A horizontal steel tube, 121 mm in outside diameter, forms the trough of a mortar machine and needs a foot to stand on the cart. Its axis runs 100 mm above the cart's deck and square to the deck's 50 mm wide cross tube, whose corners are rounded to 6 mm. Two M10 bolts stand up from that tube, on its centre line, 80 mm each side of the trough's axis; their nuts go on from above. The foot is joined to the trough for good and carries up to 1.5 kN, from a full hopper with a bag on top and the pump that hangs in front. Wet mortar and wash water run over it. One goes on each machine, 300 a year.

The foot has to reach from a bolted deck to a round tube, which one folded plate can do. I take 5 mm S235, laser-cut and bent once at a 5 mm inside radius, 200 mm wide.

The base is 50 mm long with two 11 mm holes. The upright's inner face stands 25 mm behind the bolts, which leaves room for the nuts beside the bend. The upright is 70 mm high and is cut out to the trough's own 60.5 mm radius. It holds about 120° of the tube, a long seam for the weld, and is still 39.5 mm high under the tube's lowest point. The upper corners, which carry nothing, are cut off at 45°.

The upright stands just past the deck tube's edge, about 8.5 mm beyond its flat top. There 1.5 kN bends the base by 12.8 N·m, about 15 MPa.

The model, in FreeCAD:

```python
"""Saddle."""

import math

import FreeCAD as App
import Part
from FreeCAD import Vector

DECK_Z = 180
FOOT_Y = 80
FOOT_HOLE = 11
AXIS_Z = DECK_Z + 100  # the trough's axis, 100 above the deck
TROUGH_D = 121
SADDLE_T, SADDLE_W, SADDLE_BASE, SADDLE_H = 5, 200, 50, 70

t, back = SADDLE_T, SADDLE_BASE / 2 + SADDLE_T
front, side = back - SADDLE_BASE, SADDLE_W / 2

trough = Part.makeCylinder(
    TROUGH_D / 2, back, Vector(0, 0, AXIS_Z - DECK_Z), Vector(1, 0, 0)
)

# L profile, its bend rounded about one centre inside and out
bend = Vector(back - 2 * t, -side, 2 * t)
diagonal = Vector(math.sqrt(0.5), 0, -math.sqrt(0.5))
p1 = Vector(front, -side, 0)
p2 = Vector(back - 2 * t, -side, 0)
p3 = Vector(back, -side, 2 * t)
p4 = Vector(back, -side, SADDLE_H)
p5 = Vector(back - t, -side, SADDLE_H)
p6 = Vector(back - t, -side, 2 * t)
p7 = Vector(back - 2 * t, -side, t)
p8 = Vector(front, -side, t)
profile = Part.Wire([
    Part.LineSegment(p1, p2).toShape(),
    Part.Arc(p2, bend + diagonal * (2 * t), p3).toShape(),
    Part.LineSegment(p3, p4).toShape(),
    Part.LineSegment(p4, p5).toShape(),
    Part.LineSegment(p5, p6).toShape(),
    Part.Arc(p6, bend + diagonal * t, p7).toShape(),
    Part.LineSegment(p7, p8).toShape(),
    Part.LineSegment(p8, p1).toShape(),
])
saddle = Part.Face(profile).extrude(Vector(0, SADDLE_W, 0))

# Outline seen along X, with the top corners cut off
outline = Part.makePolygon([
    Vector(front, -side, 0),
    Vector(front, side, 0),
    Vector(front, side, SADDLE_H / 2),
    Vector(front, side - SADDLE_H / 2, SADDLE_H),
    Vector(front, -side + SADDLE_H / 2, SADDLE_H),
    Vector(front, -side, SADDLE_H / 2),
    Vector(front, -side, 0),
])
saddle = saddle.common(Part.Face(outline).extrude(Vector(SADDLE_BASE, 0, 0)))

saddle = saddle.cut(trough)
for y in (-FOOT_Y, FOOT_Y):
    saddle = saddle.cut(Part.makeCylinder(FOOT_HOLE / 2, 3 * t, Vector(0, y, -t)))

result = saddle.removeSplitter()
Part.show(result)
```
